When 1/2 or 5/8 inch tube (12.70 or 15.88 mm) is bent, two of these blocks press on its legs and swivel to follow them, so 40,000 are needed a year. Each turns on a 12 mm steel post, 32 mm long between a crossbar's face and an 18.5 mm head, and the tube's axis lies 18 mm from that face. Design for 1.63 kN from the tube toward the post; the user turns the block by hand to choose the tube size, and rain, dust and grease must not make it stick.

The block needs two smooth tube seats and a plain bearing, at low cost. Injection-moulded PA6-GF30 gives both without machining.

- **Grooves:** 16.1 and 12.9 mm in diameter on opposite sides, 0.2 mm over the tubes, both centred 18 mm from the crossbar. Half a turn changes the size. They are 3.2 and 3 mm deep, which leaves over 3 mm of material to the bore.
- **Bore:** 12.3 mm at the tube's height, widening toward both ends for draft. The play keeps it free in dirt. The draft holds the bore's ends off the post, so the load rests on roughly the middle 10 mm: 1630 N on 12 × 10 mm is about 14 MPa, which PA6-GF30 still bears at so slow a swivel.
- **Ends:** 0.2 mm of play at each end of the post. Only the hub reaches the crossbar; the rest of the foot stands 1.3 mm off it, which cuts rubbing.
- **Walls:** the block is 25 mm square, cored from both ends to about 2.3 mm walls round a 16 mm hub, with a web at the tube's height. Slides form the grooves.

CAD program (CadQuery, mm):

```python
"""Small block."""

import cadquery as cq

FORMER_Z = 0
CROSS_Z = 18
POST_D = 12
POST_L = 32
BLOCK_L, BLOCK_BORE, BLOCK_HUB, BLOCK_WALL, BLOCK_PLAY = 25, POST_D + 0.3, 16, 2.3, 0.2
GROOVE_Z = CROSS_Z - FORMER_Z  # from the crossbar's face to the tube's axis
SMALL_BLOCK = dict(width=25, foot=1.3, grooves=[(16.1, 3.2), (12.9, 3)])  # 5/8 and 1/2 inch tube: diameter, depth


def tapered(length, width, z0, z1, angle, radius=0):
    """A rectangular plan, given at z0, that narrows toward z1."""
    plan = cq.Sketch().rect(length, width)
    if radius:
        plan = plan.vertices().fillet(radius).reset()
    plane = cq.Plane(origin=(0, 0, z0), xDir=(1, 0, 0), normal=(0, 0, 1 if z1 > z0 else -1))
    return cq.Workplane(plane).placeSketch(plan).extrude(abs(z1 - z0), taper=angle)


def revolved(*points):
    """A half section (radius, z), turned about z."""
    return cq.Workplane("XZ").polyline(points).close().revolve(360, (0, 0, 0), (0, 1, 0))


def tubes(width, grooves, wall=0):
    """The tubes that lie in the grooves, thicker by a wall."""
    plan = cq.Workplane("XZ")
    for side, (d, depth) in zip((1, -1), grooves):
        plan = plan.moveTo(side * (BLOCK_L / 2 - depth + d / 2), GROOVE_Z).circle(d / 2 + wall)
    return plan.extrude(width, both=True)


def block_pocket(width, foot, grooves, end):
    """The cored pocket round the hub, in the end that lies away from the crossbar (1) or toward it (-1)."""
    mouth, web = POST_L if end > 0 else 0, GROOVE_Z + end * BLOCK_WALL / 2
    across, along = BLOCK_L - 2 * BLOCK_WALL, width / 2 - BLOCK_WALL
    return (
        tapered(across, 2 * along, mouth, web, 0.6, 2)
        .cut(revolved((0, mouth), (BLOCK_HUB / 2, mouth), (BLOCK_HUB / 2 + 0.2, web), (0, web)))
        .cut(tapered(2 * BLOCK_L, 4, web, POST_L - 3 if end > 0 else foot + 3, 0.6))
        .cut(tubes(width, grooves, BLOCK_WALL))
    )


def make_block(width, foot, grooves):
    """z = 0 is the crossbar's face; the grooves look along x."""
    top, drawn_in = POST_L - BLOCK_PLAY, 0.3
    side = [(BLOCK_L / 2, width / 2 - drawn_in / 2), (0, width / 2), (-BLOCK_L / 2, width / 2 - drawn_in / 2)]
    block = (
        cq.Workplane("XY", origin=(0, 0, foot))
        .polyline(side + [(-x, -y) for x, y in side])
        .close()
        .extrude(top - foot)
        .edges("|Z")
        .edges("<X or >X")
        .fillet(0.8)
        .cut(tubes(width, grooves))
    )
    # the hub stands out, and the pocket leaves it round
    hub = cq.Workplane("XY", origin=(0, 0, BLOCK_PLAY)).circle(BLOCK_HUB / 2 + 1).extrude(foot)
    block = block.union(hub)
    for end in (1, -1):
        block = block.cut(block_pocket(width, foot, grooves, end))
    return block.cut(
        revolved((0, 0), (BLOCK_BORE / 2 + 0.17, 0), (BLOCK_BORE / 2, GROOVE_Z), (BLOCK_BORE / 2 + 0.13, POST_L), (0, POST_L))
    )


result = make_block(**SMALL_BLOCK)
```
